Design the plate that joins a fork-truck tube to each corner of a robot's base. One plate must suit all four corners.

Measure y outward from the robot's centre line, and x along its side from the tube's middle. The base's iron foot is flat on top and ends at y = 309. It can be tapped M20 at x = ±22, y = 274. Two M20 bolts with 37 mm washers stand on it at x = 27, y = 225 and x = 84, y = 277; on the mirrored corners x is negative.

The steel tube lies on the plate from y = 380 to 580. It is 125 mm long in x. Between foot and tube, a crane needs an M20 eye bolt, locked by a nut from below.

The robot weighs 1,628 kg. If it rocks on two diagonal corners, each tube lifts 8 kN at y = 480. Painted, indoors. 1,200 a year.

The lift bends the plate most at its bolts: 8 kN x (480 − 274) mm = 1,650 N m. With 20 mm of thickness and about 79 mm left between the two 22 mm holes and the edges, the section modulus is 79 x 20² / 6 = 5,270 mm³, and the stress 313 N/mm². S235 would yield; S355 holds with about a tenth in hand, and welds well to the tube.

The plate is 125 mm wide, like the tube, and ends flush with it at y = 580. Toward the robot it narrows to 84 mm and stops at y = 246. That keeps it 2.5 mm or more from both washers, and because the outline is symmetric, it fits the mirrored corners too.

The M20 thread for the eye sits at y = 335. There the lock nut clears the foot's edge, and the eye can be turned in without touching the tube.

A flat outline in 20 mm plate is plasma-cut; holes and thread are drilled and tapped.

The model, in CadQuery:

```python
"""Pocket plate."""

import cadquery as cq

POCKET_L = 125
POCKET_Y = 480
POCKET_W = 200
POCKET_PLATE_T = 20
POCKET_HEEL = 246

POCKET_BOLT_X, POCKET_BOLT_Y, EYE_BOLT_Y = (-22, 22), 274, 335

half, end = POCKET_L / 2, POCKET_Y + POCKET_W / 2
plate = (
    cq.Workplane("XY")
    .polyline([(half, end), (-half, end), (-half, POCKET_BOLT_Y), (-42, POCKET_HEEL), (42, POCKET_HEEL),
               (half, POCKET_BOLT_Y)])
    .close()
    .extrude(POCKET_PLATE_T)
)
plate = (
    plate.edges("|Z").filter(lambda e: abs(e.Center().y - POCKET_BOLT_Y) < 0.1).fillet(20)
    .edges("|Z and >Y").fillet(3)
    .edges("|Z and <Y").fillet(12)
)
plate = (
    plate.faces(">Z").workplane(origin=(0, 0, POCKET_PLATE_T))
    .pushPoints([(0, EYE_BOLT_Y)])
    .hole(20)
    .faces(">Z").workplane(origin=(0, 0, POCKET_PLATE_T))
    .pushPoints([(x, POCKET_BOLT_Y) for x in POCKET_BOLT_X])
    .hole(22)
)

result = plate
```
